This closes the bottom of a 320 mm square extractor cabinet and comes off for access to the electrics. The cabinet offers M4 nuts in its bottom flange at x = −150, 0 and 150, y = ±152 from the centre; the whole unit, up to 20 kg, stands on four bought rubber feet, 40 mm across with M6 studs, that fasten to this piece. An M4 earth point is wanted at (−100, 90), and we need 500 a year.

A flat plate is enough, because the cabinet's flange already stiffens the edge. It is 2 mm DC01, laser cut and powder coated, 318 mm square so that it stays 1 mm inside the cabinet's outline.

The feet sit on a 256 mm square, which keeps their 40 mm pads 11 mm inside the plate's edge. Each carries 20 × 9.81 / 4 = 49 N, 24 mm from the line of screws. Even if only a 40 mm wide strip carries it, bending is 49 × 24 / (40 × 2² / 6) = 44 MPa.

The foot studs go into M6 clinch nuts in 8.7 mm holes, since 2 mm of sheet is too thin for an M6 thread. Six 4.5 mm holes clear the screws, and one 4 mm hole takes a clinched earth stud.

The model, in CadQuery:

```python
"""Base plate."""

import cadquery as cq

THICK = 2
M4_CLEAR = 4.5
M6_CLINCH = 8.7
M4_STUD = 4
BASE = 318
BASE_SCREW_X, BASE_SCREW_Y = (-150, 0, 150), 152
FOOT_PITCH = 256
BASE_EARTH = (-100, 90)

base = (
    cq.Workplane("XY")
    .rect(BASE, BASE)
    .extrude(THICK)
    .edges("|Z")
    .fillet(3)
)

screws = [(x, y) for x in BASE_SCREW_X for y in (-BASE_SCREW_Y, BASE_SCREW_Y)]
top = cq.Workplane("XY", origin=(0, 0, THICK))
base = (
    base.copyWorkplane(top)
    .pushPoints(screws)
    .hole(M4_CLEAR)
    .copyWorkplane(top)
    .rarray(FOOT_PITCH, FOOT_PITCH, 2, 2)
    .hole(M6_CLINCH)
    .copyWorkplane(top)
    .pushPoints([BASE_EARTH])
    .hole(M4_STUD)
)

result = base
```
